- One of two electrodes, side by side on a wooden tray. A coin laid across both starts a 3 V toy motor, 0.5 A at most.
- Datum: the tray's centre line and its rear edge, over which the coin slides off.
- The two must stay 2 mm apart, 1 mm each side of the centre line. The tray is 42 wide.
- Coins: 18 to 25 across, lying centred, their middles 14 to 17 ahead of the rear edge.
- Fastening point: a 2 mm screw 18.5 from the centre line and 17.5 ahead of the rear edge. It also clamps a wire's ring terminal on top.
- The tray has a free 2.6 mm hole 8.5 from the centre line and 7.5 ahead of the edge.
- Dry rooms, fingers, dirty coins.
- 40,000 a year, preferably one shape for both sides.

A single screw near one corner lets the plate turn, and about 8° is enough to close the 2 mm gap and start the motor without a coin. So the plate needs a second hold.

I use the tray's spare hole. One hole of the plate is drawn down into a collar 2.5 mm across and 0.7 mm deep, which drops into the 2.6 mm hole and stops the turning without another screw. Collar and screw hole lie on one diagonal, so the same plate, turned by 90°, fits the other side and one tool serves both.

The plate is 20 × 20 mm, so it runs from the rear edge to beneath the middle of every coin. It has sixteen 2.1 mm holes at 5 mm pitch. At this quantity it is stamped from 0.4 mm DC01 strip, then tumbled so that coins don't catch, and nickel-plated against fingers and rust. The corners are rounded at 2 mm.

The part in CadQuery (millimetres):

```python
"""Contact plate. The collar lies on the diagonal through the screw's hole, so one plate serves both sides.

The origin is the middle of the underside, 11 from the tray's centre line and 10 ahead of its rear edge.
The plate is drawn for the side where +x points away from the centre line and +y toward the rear edge; its screw takes the hole at (7.5, -7.5).
"""

import cadquery as cq

PLATE = 20
PLATE_T = 0.4
PLATE_R = 2
PLATE_HOLE, PLATE_PITCH, PLATE_HOLES = 2.1, 5, 4
COLLAR_AT = (-PLATE_PITCH / 2, PLATE_PITCH / 2)
COLLAR_H = 0.7


outline = (
    cq.Sketch()
    .rect(PLATE, PLATE)
    .vertices()
    .fillet(PLATE_R)
    .reset()
    .rarray(PLATE_PITCH, PLATE_PITCH, PLATE_HOLES, PLATE_HOLES)
    .circle(PLATE_HOLE / 2, mode="s")
    .reset()
)
plate = cq.Workplane("XY").placeSketch(outline).extrude(PLATE_T)

collar = (
    cq.Workplane("XY")
    .center(*COLLAR_AT)
    .circle((PLATE_HOLE + PLATE_T) / 2)
    .circle(PLATE_HOLE / 2)
    .extrude(-COLLAR_H)
)

result = plate.union(collar)
```
